The rotating core of a fly reel: the crank turns it, and a brake's clamping force closes within it. 300 a year; greased, salty. Heights z are along the axis.

- Inside: a stainless spindle, 7.95 mm up to z 28.5, narrowing to 2.95 mm by z 31. Its collar ends at z 2.05; a retaining shim starts at z 51.3.
- Ratchet plate, z 2.9 to 4.8: square hole 11.15 mm, corners on 14.15 mm. It is pushed toward z 0 with 300 N.
- Two ball bearings, 10 mm bore, sliding between z 6.8 and 36.
- A washer that must slide but not turn, z 32.8 to 38.4: two opposite tabs 2.3 mm wide, reaching in to radius 3.35.
- Drag nut: M9 × 0.75 left-hand, 7.4 mm long, 3.2 mm travel, ending against the crank at z 45.8.
- Crank, 1.9 mm thick: square hole 6.5 mm, corners on 8.1 mm, 3.85 N m. An M7 × 0.75 left-hand nut clamps it.

Phosphor bronze runs on a greased stainless spindle without galling and stands salt, so the sleeve needs no bushes. It is turned from bar, milled while its slug holds it, parted off, bored, and blackened.

A 20 mm flange, 0.8 mm thick, takes the plate's 300 N. The body is 9.98 mm for the bearings to slide on and leaves a 1 mm wall over the 8 mm bore. Past z 30 the bore narrows to 3.5 mm, which gives the threaded end its strength.

The shoulder at z 35.2 stops the drag nut after its 3.2 mm. Two keyways 2.5 mm wide run out through the threads, level with the crank's flats, so they take nothing from that square. The square is 6.45 mm and sees 3850/(0.208 × 6.45³) = 69 MPa in torsion, and a little more because it is bored. It is 1.75 mm long, a little less than the crank's thickness, so the nut clamps the crank and not the square. The end at z 51.1 leaves 0.2 mm of play.

The part in FreeCAD (millimetres):

```python
"""Ratchet sleeve."""

import FreeCAD as App
import Part
from FreeCAD import Vector
from math import radians, tan

RELIEF_W = 1.5  # thread reliefs
RUN_PLAY, SLIP_PLAY = 0.05, 0.02
EDGE = 0.4
RIM_EDGE = 0.2
FLANGE_D = 20
COLLAR_Z = 2.05
JOURNAL_D = 8
STEM_BORE = 3.5
SHIM_T = 0.5
END_PLAY = 0.2
CLIP_Z = 51.8
SPOOL_Z = 5.8
BEARING_ID = 10
ARM_Z = 45.8
DRIVE_AF, DRIVE_D, DRIVE_L = 6.5, 8.1, 1.75  # a plain square, a little shorter than the arm is thick
NUT_M = 7
NUT_RELIEF_D = 6
NUT_RELIEF_W = 1.1
CORK_T = 1
DRAG_M = 9
DRAG_TRAVEL = 3.2
INSERT_L = 7.4
KEYWAY_W, KEYWAY_Z = 2.5, 31.6
THREAD_Z = ARM_Z - INSERT_L - DRAG_TRAVEL
PLATE_T = 1.9
SQUARE_AF = 11
SQUARE_D = 14
PLATE_TOP = SPOOL_Z - CORK_T
PLATE_Z = PLATE_TOP - PLATE_T
SLEEVE_D, SLEEVE_Z, SLEEVE_END = BEARING_ID - SLIP_PLAY, COLLAR_Z + RUN_PLAY, CLIP_Z - END_PLAY - SHIM_T
SLEEVE_BORE_Z, DRAG_RELIEF_D = 30, 7.9
FLAT_R, CORNER_R, NUT_RELIEF_Z = (DRIVE_AF - RUN_PLAY) / 2, DRIVE_D / 2 - RUN_PLAY, ARM_Z + DRIVE_L

bore_cone = (JOURNAL_D - STEM_BORE) / 2 / tan(radians(59))
profile = [
    (JOURNAL_D / 2 + EDGE, SLEEVE_Z), (FLANGE_D / 2, SLEEVE_Z), (FLANGE_D / 2, PLATE_Z), (SQUARE_D / 2, PLATE_Z),
    (SQUARE_D / 2, PLATE_TOP), (SLEEVE_D / 2, PLATE_TOP), (SLEEVE_D / 2, THREAD_Z - RIM_EDGE),
    (SLEEVE_D / 2 - RIM_EDGE, THREAD_Z), (DRAG_RELIEF_D / 2, THREAD_Z),
    (DRAG_RELIEF_D / 2, THREAD_Z + RELIEF_W), (DRAG_M / 2, THREAD_Z + RELIEF_W),
    (DRAG_M / 2, ARM_Z - RIM_EDGE), (DRAG_M / 2 - RIM_EDGE, ARM_Z), (CORNER_R, ARM_Z), (CORNER_R, NUT_RELIEF_Z),
    (NUT_RELIEF_D / 2, NUT_RELIEF_Z), (NUT_RELIEF_D / 2, NUT_RELIEF_Z + NUT_RELIEF_W),
    (NUT_M / 2, NUT_RELIEF_Z + NUT_RELIEF_W), (NUT_M / 2, SLEEVE_END - EDGE), (NUT_M / 2 - EDGE, SLEEVE_END),
    (STEM_BORE / 2, SLEEVE_END), (STEM_BORE / 2, SLEEVE_BORE_Z + bore_cone), (JOURNAL_D / 2, SLEEVE_BORE_Z),
    (JOURNAL_D / 2, SLEEVE_Z + EDGE),
]
points = [Vector(r, 0, z) for r, z in profile]
sleeve = Part.Face(Part.makePolygon(points + points[:1])).revolve(Vector(0, 0, 0), Vector(0, 0, 1), 360)

# Squares for the ratchet plate and the crank; a keyway runs on from two of the crank's flats
for z, flat in ((PLATE_Z, SQUARE_AF / 2), (ARM_Z, FLAT_R)):
    ring = Part.makeCylinder(FLANGE_D / 2, SLEEVE_END, Vector(0, 0, z))
    square = Part.makeBox(2 * flat, 2 * flat, SLEEVE_END, Vector(-flat, -flat, z))
    sleeve = sleeve.cut(ring.cut(square))
for side in (1, -1):
    y = -side * FLAT_R
    left = Vector(-KEYWAY_W / 2, y, KEYWAY_Z + KEYWAY_W / 2)
    right = Vector(KEYWAY_W / 2, y, KEYWAY_Z + KEYWAY_W / 2)
    top_right = Vector(KEYWAY_W / 2, y, SLEEVE_END)
    top_left = Vector(-KEYWAY_W / 2, y, SLEEVE_END)
    outline = Part.Wire([
        Part.Arc(left, Vector(0, y, KEYWAY_Z), right).toShape(),
        Part.LineSegment(right, top_right).toShape(),
        Part.LineSegment(top_right, top_left).toShape(),
        Part.LineSegment(top_left, left).toShape(),
    ])
    sleeve = sleeve.cut(Part.Face(outline).extrude(Vector(0, -side * SLEEVE_D, 0)))

result = sleeve.removeSplitter()
Part.show(result)
```
